In a linear actuator's belt case, the end of a thin steel sealing strip, 58 mm wide, must lie flat and be clamped at an adjustable length; this part supports it there. From the bearing block's outer face (y), the centre plane (x) and the machine's surface (z), it sits on a ledge of that block at z 69.7, y -12 to 0, with M3 threads at x ±17, y -6, passes a window 61 mm wide, z 68 to 73.5, and holds the strip's underside at z 72.7, under a clamp bar 47 x 8 mm whose M3 screws stand at x ±17, y 19. A moving belt, y 13 to 28, wraps a pulley below at 17.1 mm radius about x 0, z 52, runs off toward +x, falling 16 mm in 86, and must never be touched; 2,000 a year, loaded only by the strip's light pull.

The ledge and the strip are 3 mm apart, so a flat 3 mm plate fills the height with no bends. I cut it from DC01 sheet by laser, drill, countersink and tap it in a jig, and zinc plate it. Three millimetres also gives an M3 thread six turns, so the clamp needs no loose nuts above the belt.

The two fixing screws are countersunk, because the strip lies flat over them.

The plate is 47 mm wide, as the clamp bar is, and reaches to y 24, 1 mm past the bar. A solid plate would pass only 0.6 mm above the belt's crown at z 69.1. I therefore fork it: a gap 24 mm wide, from y 9 outward, removes the metal over the crown and leaves a tine under each clamp screw.

The model, in build123d:

```python
"""Clamp shelf. Its underside lies on z = 0, which is 69.7 above the machine's surface; y is 0 at the bearing block's outer face."""

import math
from build123d import *

CLEAR = {3: 3.4, 4: 4.5, 5: 5.5}
CSINK = {3: 6.8, 4: 9}  # for ISO 10642
TAB_W = 47
CLAMP_H = 8
CLAMP_X = 17
TAIL_CLAMP_Y = 19
TAIL_SCREWS = [(x, TAIL_CLAMP_Y) for x in (-CLAMP_X, CLAMP_X)]
SHELF_T, SHELF_SEAT, SHELF_FORK, SHELF_FORK_Y = 3, 12, 24, 9  # forked over the pulley
SHELF_SCREWS = [(x, -SHELF_SEAT / 2) for x in (-CLAMP_X, CLAMP_X)]


def rounded_polygon(corners):
    """A sketch through corners (u, v, radius)."""
    with BuildSketch() as outline:
        Polygon(*[corner[:2] for corner in corners], align=None)
        for radius in sorted({r for _, _, r in corners if r}):
            spots = [(u, v) for u, v, r in corners if r == radius]
            fillet([p for p in outline.vertices() if any(math.dist((p.X, p.Y), spot) < 1e-4 for spot in spots)], radius)
    return outline.sketch


def mirrored(half):
    """The left half of an outline, from its right half."""
    return [(-u, v, r) for u, v, r in reversed(half)]


def clamp_shelf_outline():
    tip = TAIL_CLAMP_Y + CLAMP_H / 2 + 1
    half = [(TAB_W / 2, 0.3 - SHELF_SEAT, 1), (TAB_W / 2, tip, 2), (SHELF_FORK / 2, tip, 2), (SHELF_FORK / 2, SHELF_FORK_Y, 2)]
    return rounded_polygon(half + mirrored(half))


with BuildPart() as shelf:
    extrude(clamp_shelf_outline(), amount=SHELF_T)
    with Locations(*[(x, y, SHELF_T) for x, y in SHELF_SCREWS]):
        CounterSinkHole(CLEAR[3] / 2, CSINK[3] / 2, SHELF_T, 90)
    with Locations(*TAIL_SCREWS):
        Hole(3 / 2)

result = shelf.part
```
